- Joins a flipper arm to the two rods on which a robot's planet drive slides. 10 a year, outdoors.
- Datum: the arm's root axis (y along the arm), the arm's inner face (z outward), and x across.
- Arm: 38 wide up to y 285, then a tongue 22 wide and 22 thick to y 329. Threads: M4 at y 310 and M3 at (±7.5, 322) in its outer face; M4 in its end at z 18.
- Joint plate on the inner face: M5 at (±16.5, 296).
- Rods: at x ±12, z 11. Each has a plain 10 mm end from y 340 to 349, then M12 thread, and must be locked against turning. An M12 nut 10.8 high locks it from above; other nuts begin at y 399.
- A 5 mm cable is tied to either side at y 322, z 6.5, with an M4 screw.
- Load: 1.6 kN along the rods, acting 47 mm inboard of them.

The load makes 1,600 × 47 = 75 N m at the rods, so the head is one solid block, milled from 6061 and anodised.

It is 44 mm wide, 25 mm thick and runs from y 289 to 367. A slot 22.1 mm wide and 22 mm deep forks over the tongue. Its legs are 11 mm thick, and a 3 mm skin outside takes one M4 and two M3 screws. A long M4 screw, sunk in the top, pulls the head down onto the tongue's end.

The rod holes have 20 mm of M12 thread, then a 10.2 mm bore for the plain ends. With 18 mm of rod thread engaged, half the moment presses with about 6 × 37,600 / (12 × 18²) = 58 MPa at the edges. M4 set screws at y 347 bear on the plain ends, so they do not bruise the thread.

The lock nuts end at y 378, 21 mm short of the next nuts. Both sides have the cable's thread, so one head suits either side of the robot.

The part in build123d (millimetres):

```python
"""Flipper head. Forks over the arm's tongue, and holds the two tension rods."""

from build123d import *

PITCH = {3: 0.5, 4: 0.7, 5: 0.8, 6: 1, 12: 1.75}
CORE = {3: 2.5, 4: 3.3, 5: 4.2, 6: 5, 12: 10.2}
CLEAR = {3: 3.4, 4: 4.5, 5: 5.5, 6: 6.6}
ARM_W = 238
ARM_T = 22
ARM_TIP = 329
TONGUE = 22
SPLICE_LOW = (16.5, 296)
HEAD_WIDE, HEAD_T, HEAD_Y, HEAD_SLANT, FORK_WIDE = 44, 25, (289, 367), 12, TONGUE + 0.1
HEAD_SCREW_Y, TONGUE_SCREW, TIE_Z, TIE_Y, LOCK_Y = 310, (7.5, 322), 18, 355, 347
HEAD_EYE_Y, HEAD_EYE_Z = 322, 6.5  # the screw of the cable tie
TIE_BORE, TIE_WINDOW_Y, TIE_WINDOW = 8, 337, (28, 5)
ROD_X = 12
ROD_W = 249
ROD_M = 12
ROD_HOLE_DEEP = (20, 29)


def pair(x, y):
    return [(-x, y), (x, y)]


def at_height(z, points):
    return [(x, y, z) for x, y in points]


HEAD_TIE_HOLES = {s: (s * HEAD_WIDE / 2, HEAD_EYE_Y, HEAD_EYE_Z) for s in (-1, 1)}
BELOW = (Align.CENTER, Align.CENTER, Align.MAX)


def facing(way, points):
    return Locations(*[Plane(p, z_dir=way).location for p in points])


def bore(d, depth):
    Cylinder(d / 2, depth, align=BELOW, mode=Mode.SUBTRACT)


def tapped(m, depth):
    """A blind thread; the core hole goes three pitches deeper."""
    bore(m, depth)
    bore(CORE[m], depth + 3 * PITCH[m])


low, high = HEAD_Y
with BuildPart() as head:
    with BuildSketch(Plane.YZ):
        Polygon((low, 0), (high, 0), (high, HEAD_T), (low + HEAD_SLANT, HEAD_T), (low, HEAD_T - HEAD_SLANT), align=None)
    extrude(amount=HEAD_WIDE / 2, both=True)
    with BuildSketch():
        with Locations((0, ARM_TIP)):
            RectangleRounded(FORK_WIDE, 60, 4.5, align=(Align.CENTER, Align.MAX))
    extrude(amount=ARM_T, mode=Mode.SUBTRACT)
    with facing((0, 1, 0), [(0, high, TIE_Z)]):
        bore(CLEAR[4], high - ARM_TIP)
        bore(TIE_BORE, high - TIE_Y)
    with BuildSketch(Plane.XY.offset(HEAD_T)):  # the tie screw shows in this window
        with Locations((0, TIE_WINDOW_Y)):
            SlotOverall(*TIE_WINDOW, rotation=90)
    extrude(amount=TIE_Z - HEAD_T, mode=Mode.SUBTRACT)
    with facing((0, 1, 0), [(x, high, ROD_W - ARM_W) for x in (-ROD_X, ROD_X)]):
        bore(ROD_M, ROD_HOLE_DEEP[0])
        bore(CORE[ROD_M], ROD_HOLE_DEEP[1])
    with Locations(*at_height(HEAD_T, pair(ROD_X, LOCK_Y))):
        bore(4, HEAD_T - ROD_W + ARM_W)
    with Locations((0, HEAD_SCREW_Y, HEAD_T)):
        bore(CLEAR[4], HEAD_T)
    with Locations(*at_height(HEAD_T, pair(*TONGUE_SCREW))):
        bore(CLEAR[3], HEAD_T - ARM_T)
    with facing((0, 0, -1), at_height(0, pair(*SPLICE_LOW))):
        tapped(5, 10)
    for s, point in HEAD_TIE_HOLES.items():
        with facing((s, 0, 0), [point]):
            bore(4, (HEAD_WIDE - FORK_WIDE) / 2)

result = head.part
```
